Design the rotor shaft of a 1 kW servo motor. Stations run rearward from the mounting face.

- Output: 24 h6 from -45 to -5, key 8 × 7 × 32 centred at -26, M6 thread in the end.
- Seal: 30 mm lip seal running near station -1.
- Front bearing: bore 30, from 6.5 to 22.5. It locates the shaft both ways.
- Rotor core: bore 25.03, from 32.5 to 80.5 with its end plates, whose bore is 25, pressed on from the rear. A key in its bore, 3.9 wide and 1 high, sets its angle.
- Rear bearing: bore 17, from 91 to 103.
- Encoder hub: 1:10 taper, 9 mm at 109.3, drawn on by an M4 screw; the hub's taper is 11 deep.

Loads are 686 N radial at -26, 196 N axial and 7.95 N m peak, at up to 4,500 r/min. The yearly need is 12,000.

Everything slides on from one end or the other, so the diameters fall both ways from a 36 mm collar between front bearing and core. I turn the shaft from C45 bar and grind the seats between centres.

The bearing seats are 0.01 mm over size. The core seat is 25.06 mm, which gives the end plates 0.06 mm of press and the core's sheets 0.03 mm, so that the sheets stay elastic. Circlips back up the front bearing and the core. The seal track is ground to 29.9 ± 0.02 mm, so the bearing passes it without marking it, and is induction hardened against the lip. A 30 mm lip seal wants its shaft to h11, 29.87 to 30 mm. A track of 29.8 mm would give the bearing more room, but is 0.07 mm under that.

The rear bearing carries 686 × 40.5 / 82.5 = 337 N. At the collar, 64.5 mm away, this bends the core seat with 21.7 N m. Over the keyway that is about 15 MPa, low for C45.

The core keyway is 4 mm wide and 1.2 mm deep. It runs out at the rear, so the core's key can enter. The taper starts 1.5 mm in front of the hub's mouth, leaving room to draw the hub tight.

The part in build123d (millimetres):

```python
"""Shaft."""

import math
from build123d import *

CORE_DRAFT = 3  # degrees; the default of lean(), which nothing on the shaft uses
LEAD_IN = 0.5
PITCH = {2: 0.4, 3: 0.5, 4: 0.7, 5: 0.8, 6: 1}
SEAL = (30, 45, 7)  # shaft, bore, width; its spring faces the driven machine, whose oil it keeps out
SEAL_TRACK_D = SEAL[0] - 0.1  # ± 0.02, within the seal's h11; the front bearing passes it without touching
FRONT_BEARING, FRONT_BEARING_AT = (30, 62, 16), 6.5  # 6206, locates the rotor
REAR_BEARING, REAR_BEARING_AT = (17, 40, 12), 91  # 6203, slides, and passes through the stator
SEAT_OVER = 0.01  # k5
SHAFT_CLIP = (28.6, 1.6, 1.5, 3.5, 5, 2, 4.2)  # DIN 471 30 x 1.5: groove, slot, thickness, width, lug, hole, gap
CORE_CLIP = (23.9, 1.3, 1.2, 3, 4.4, 2, 4.2)  # DIN 471 25 x 1.2
SHEET, SHEETS, CORE_AT = 0.5, 84, 35.5
CORE_L = SHEET * SHEETS
ROTOR_BORE = 25
ROTOR_PRESS = 0.06
CORE_KEYWAY = (4, 1.2)
BALANCE_T = 3
SHAFT_D, SHAFT_OUT, SHAFT_STEP = 24, 45, 5  # h6
KEY, KEYWAY_DEPTH, KEY_AT = (8, 7, 32), 4, -26  # DIN 6885 A
KEYWAY_W = KEY[0] - 0.03  # P9
END_THREAD = 22  # M6
CENTRES = {6: 8, 4: 5}  # mouths of the 60 degree centres at the M6 and M4 holes
COLLAR_D, REAR_SHOULDER_D, NECK_D = 36, 22, 14
STUB_D, STUB_AT, STUB_L, STUB_THREAD = 9, 109.3, 9.5, 8  # at the mouth of the encoder's hub
STUB_TAPER, STUB_DRAW = 1 / 10, 1.5  # the taper centres and drives the hub, and runs on so far in front of it
HIGH = (Align.CENTER, Align.CENTER, Align.MAX)


def lean(depth, angle=CORE_DRAFT):
    return depth * math.tan(math.radians(angle))


def deck(y, z):
    """A level plane above the axis: its z points up, its y toward the shaft end."""
    return Plane(origin=(0, y, z), x_dir=(1, 0, 0), z_dir=(0, 1, 0))


def outline(points, plane=Plane.XZ):
    """A polygon; a third number rounds that corner. On the default plane it is a half section, radius and z."""
    with BuildSketch(plane) as sketch:
        with BuildLine():
            Polyline(*[p[:2] for p in points], close=True)
        make_face()
        for point in points:
            if len(point) > 2:
                fillet(sketch.vertices().sort_by_distance((*point[:2], 0))[0], point[2])
    return sketch.sketch


def drill_depth(size, thread):
    """Length of the tap drill's full diameter for a blind thread."""
    return thread + 2 * PITCH[size]


def tapped_hole(size, thread):
    """A blind tapped hole that runs from z = 0 toward -z."""
    core, depth = (size - PITCH[size]) / 2, drill_depth(size, thread)
    with BuildPart() as hole:
        revolve(outline([(0, 0), (size / 2, 0), (size / 2, -thread), (core, -thread), (core, -depth), (0, -depth - lean(core, 20))]), Axis.Z)
    return hole.part


RETAINER_AT = FRONT_BEARING_AT + FRONT_BEARING[2]
SHAFT_END_AT = STUB_AT + STUB_L
COLLAR_END_AT = CORE_AT - BALANCE_T
CORE_CLIP_AT = CORE_AT + CORE_L + BALANCE_T + SHEET / 2  # the stack is counted to the nearest sheet
CORE_SEAT_END_AT = CORE_CLIP_AT + 4
REAR_SEAT_END_AT = REAR_BEARING_AT + REAR_BEARING[2] + LEAD_IN
SHAFT_CLIP_AT = FRONT_BEARING_AT - SHAFT_CLIP[1]
SEAL_TRACK_END_AT, NECK_END_AT = SHAFT_CLIP_AT - 2.5, STUB_AT - STUB_DRAW
CORE_KEYWAY_AT, CORE_KEYWAY_L = (CORE_AT + CORE_SEAT_END_AT) / 2, CORE_SEAT_END_AT - CORE_AT + CORE_KEYWAY[0] + 1
SHAFT_STEPS = [  # diameter, from, to, lead-in (radial, axial) at the free end
    (SHAFT_D, -SHAFT_OUT, -SHAFT_STEP, (1, 1)),
    (SEAL_TRACK_D, -SHAFT_STEP, SEAL_TRACK_END_AT, (1.1, 2.5)),
    (FRONT_BEARING[0] + SEAT_OVER, SEAL_TRACK_END_AT, RETAINER_AT, (0.05, 0.5)),
    (COLLAR_D, RETAINER_AT, COLLAR_END_AT, (LEAD_IN, LEAD_IN)),
    (ROTOR_BORE + ROTOR_PRESS, COLLAR_END_AT, CORE_SEAT_END_AT, (0.3, 0.8)),
    (REAR_SHOULDER_D, CORE_SEAT_END_AT, REAR_BEARING_AT, (0.3, 0.3)),
    (REAR_BEARING[0] + SEAT_OVER, REAR_BEARING_AT, REAR_SEAT_END_AT, (LEAD_IN, LEAD_IN)),
    (NECK_D, REAR_SEAT_END_AT, NECK_END_AT, (0.3, 0.3)),
]


def on_taper(station, off=0):
    return (STUB_D - STUB_TAPER * (station - STUB_AT)) / 2 + off, station


STUB_LINE = [on_taper(NECK_END_AT), on_taper(SHAFT_END_AT - 0.3), on_taper(SHAFT_END_AT, -0.3)]

with BuildPart() as shaft:
    for d, start, end, (radial, axial) in SHAFT_STEPS:
        side = [(d / 2 - radial, start), (d / 2, start + axial), (d / 2, end)] if start < COLLAR_END_AT else [(d / 2, start), (d / 2, end - axial), (d / 2 - radial, end)]
        revolve(outline([(0, start), *side, (0, end)]), Axis.Z)
    revolve(outline([(0, NECK_END_AT), *STUB_LINE, (0, SHAFT_END_AT)]), Axis.Z)
    for (groove, slot, *_), start in ((SHAFT_CLIP, SHAFT_CLIP_AT), (CORE_CLIP, CORE_CLIP_AT)):
        revolve(outline([(groove / 2, start), (COLLAR_D, start), (COLLAR_D, start + slot), (groove / 2, start + slot)]), Axis.Z, mode=Mode.SUBTRACT)
    with BuildSketch(deck(SHAFT_D / 2 - KEYWAY_DEPTH, KEY_AT)):
        SlotOverall(KEY[2], KEYWAY_W, rotation=90)
    extrude(amount=KEY[1], mode=Mode.SUBTRACT)
    with BuildSketch(deck(ROTOR_BORE / 2 - CORE_KEYWAY[1], CORE_KEYWAY_AT)):
        SlotOverall(CORE_KEYWAY_L, CORE_KEYWAY[0], rotation=90)
    extrude(amount=2 * CORE_KEYWAY[1], mode=Mode.SUBTRACT)
    for end, size, thread in ((Location((0, 0, -SHAFT_OUT), (180, 0, 0)), 6, END_THREAD), (Location((0, 0, SHAFT_END_AT)), 4, STUB_THREAD)):
        with Locations(end):
            add(tapped_hole(size, thread), mode=Mode.SUBTRACT)
            Cone(size / 2, CENTRES[size] / 2, lean((CENTRES[size] - size) / 2, 60), align=HIGH, mode=Mode.SUBTRACT)

result = shaft.part
```
